Two spacecraft couplings on a test bench must steer themselves into line as one is lowered onto the other. This ring sits on the upper one's flat face, around a contact board that needs a 70 mm opening. It must mate with a like ring turned by 60°: three petals and three gaps, each 60° wide at a mating plane 8.5 mm from the face, with 45° flanks. The partner is 108 mm across and 13 mm high. The coupling has three M4 threads, 10 mm deep, on an 86 mm circle, 120° apart. The push may reach the payload's weight, about 200 N. It works without lubricant, in an indoor hall with dust and splashes. One per robot, 1,000 a year.

Because both rings are alike, each petal must fit the other's gap exactly at the mating plane. The ring is turned from 6061-T6, 108 mm outside, 70 mm inside and 13 mm high. Three gaps are then milled with 45° flanks, 60° wide at 8.5 mm.

The petals rise 4.5 mm above that plane. Each petal's tip is 4.5 mm narrower per side there, and each gap's mouth 4.5 mm wider, so the rings catch a sideways error of up to 9 mm. Left bare, they could stick there instead of sliding home: dry aluminium on aluminium has a friction coefficient of about 1 or more, while a 45° flank slides only below 1. So the ring is hard anodised after milling, 25 µm thick, and sealed with PTFE, which brings the coefficient down to about 0.2. The same layer is asked of the designer of the partner's ring. Half of each layer grows outward, so the coated rings seat about 0.04 mm higher, which does no harm.

The gaps are 9.3 mm deep and leave a 3.7 mm floor. A partner's petal stops 0.3 mm above it, so the flanks do the seating and not the tips. The outer edge tapers to 100 mm at the top.

The screws stand in the middle of the petals, where there is full height. Their heads sink 5 mm into 8 mm bores and stay below the top.

CAD program (FreeCAD, mm):

```python
"""Guide ring. The coupling's flat face lies at z = 326, and the petals point to +z.

After milling it is hard anodised, 0.025 mm thick, and sealed with PTFE; the layer isn't drawn."""

import math
import FreeCAD as App
import Part
from FreeCAD import Vector


def polar(radius, angle, about=(0, 0)):
    return (about[0] + radius * math.cos(math.radians(angle)), about[1] + radius * math.sin(math.radians(angle)))


def ring(circle, count, first=0, about=(0, 0)):
    return [polar(circle / 2, first + 360 * k / count, about) for k in range(count)]


LEAD_IN = 0.5
CLEAR = {3: 3.4, 4: 4.5, 5: 5.5, 6: 6.6, 8: 9}
COUPLING_FACE = 326
LOBES = (20, 140, 260)
GUIDE_TOP, MATING_Z, GUIDE_SEAT = COUPLING_FACE + 13, COUPLING_FACE + 8.5, COUPLING_FACE + 8
GUIDE_SPOTS = ring(86, 3, LOBES[0] + 60)


def notch_corners(reach, angle, inset):
    apex = polar(2 * inset, angle)
    return [polar(reach - 2 * inset, angle - 30, apex), apex, polar(reach - 2 * inset, angle + 30, apex)]


def notch(level, angle, depth, waist, reach):
    """60 degrees wide at the waist, with flanks of 45 degrees."""
    wires = []
    for z in (level - depth, level + 0.5):
        corners = [Vector(x, y, z) for x, y in notch_corners(reach, angle, waist - z)]
        wires.append(Part.makePolygon(corners + corners[:1]))
    return Part.makeLoft(wires, True, True)


# The two contours (diameter, z) of a turned piece, with a lead-in on every square outside corner.
outside = [
    (108 - 2 * LEAD_IN, COUPLING_FACE),
    (108, COUPLING_FACE + LEAD_IN),
    (108, COUPLING_FACE + 7),
    (100, GUIDE_TOP),
]
inside = [
    (70 + 2 * LEAD_IN, COUPLING_FACE),
    (70, COUPLING_FACE + LEAD_IN),
    (70, GUIDE_TOP - LEAD_IN),
    (70 + 2 * LEAD_IN, GUIDE_TOP),
]
points = [Vector(d / 2, 0, z) for d, z in outside + inside[::-1]]
section = Part.Face(Part.makePolygon(points + points[:1]))
piece = section.revolve(Vector(0, 0, 0), Vector(0, 0, 1), 360)

cuts = [notch(GUIDE_TOP, angle, 9.3, MATING_Z, 76) for angle in LOBES]
for x, y in GUIDE_SPOTS:
    cuts.append(Part.makeCylinder(8 / 2, GUIDE_TOP - GUIDE_SEAT + 0.5, Vector(x, y, GUIDE_SEAT)))
    cuts.append(Part.makeCylinder(CLEAR[4] / 2, 9 + 0.5, Vector(x, y, GUIDE_SEAT - 9)))

for cut in cuts:
    piece = piece.cut(cut)

result = piece
Part.show(result)
```
